- Stacked on the shaft of a servo motor, these sheets carry the magnets and their flux. The core is two equal packs, one behind the other.
- Datum: the shaft axis.
- Shaft: knurled seat of 32.06 mm, with one lengthwise slot 3.05 wide whose floor is 14 mm from the axis.
- Magnets: eight round each pack, flat underneath, 25.4 wide and 5 thick in the middle. Their crowns must lie at radius 38.
- The stator has twelve slots. The cogging that these cause with eight poles must cancel between the two packs.
- Peak torque 13.8 N m, top speed 3000 rpm.
- 108 per motor, 2,160,000 a year; one tool should serve both packs.

Eight poles and twelve slots share 24 cogging waves a turn, 15° each, so the packs must stand half a wave apart: 7.5°. I turn the eight seats 3.75° off the locating tab. With the rear pack turned over about the tab, the same sheet gives the other half, and one die makes both.

The sheet is 0.5 mm M400-50A. A compound die cuts bore, tab and outline in one stroke, so the seats run true to the bore.

The seats are flats 33 mm from the axis, which puts the 5 mm magnets' crowns at 38. Noses 1.2 mm high stand between them, 25.5 mm apart, and set each magnet with 0.1 mm of play while its glue cures.

The bore is 32 mm, a press fit on the knurl. The tab is 3 mm wide and stands 1.5 into the bore, 0.5 clear of the slot's floor, so it sets the angle without disturbing the fit.

The model, in CadQuery:

```python
"""Rotor lamination. The rear pack is turned over about the tab, which gives the skew"""

import math
import cadquery as cq

CORE_SEAT_D = 32
CLOCK_W = 3
TAB_H = 1.5
SHEET_T = 0.5
POLES = 8
CORE_FLAT = 33
NOSE_H = 1.2
SKEW = 7.5
MAGNET_W = 25.4
MAGNET_PLAY = 0.1


def polar(radius, angle):
    return radius * math.cos(math.radians(angle)), radius * math.sin(math.radians(angle))


def spun(points, angle):
    c, s = polar(1, angle)
    return [(x * c - y * s, x * s + y * c) for x, y in points]


def all_round(points, count):
    return [p for k in range(count) for p in spun(points, 360 * k / count)]


def rotor_outline():
    """Eight flat seats, half the skew off the tab, with a nose between each two that sets the magnets."""
    half = (MAGNET_W + MAGNET_PLAY) / 2
    return spun(all_round([(CORE_FLAT + NOSE_H, -half), (CORE_FLAT, -half), (CORE_FLAT, half), (CORE_FLAT + NOSE_H, half)], POLES), -SKEW / 2)


tab = (
    cq.Workplane("XY")
    .center(0, CORE_SEAT_D / 2)
    .rect(CLOCK_W, 2 * TAB_H)
    .extrude(SHEET_T)
    .edges("|Z")
    .fillet(0.4)
)

sheet = (
    cq.Workplane("XY")
    .polyline(rotor_outline())
    .close()
    .moveTo(0, 0)
    .circle(CORE_SEAT_D / 2)
    .extrude(SHEET_T)
    .union(tab)
)

result = sheet
```
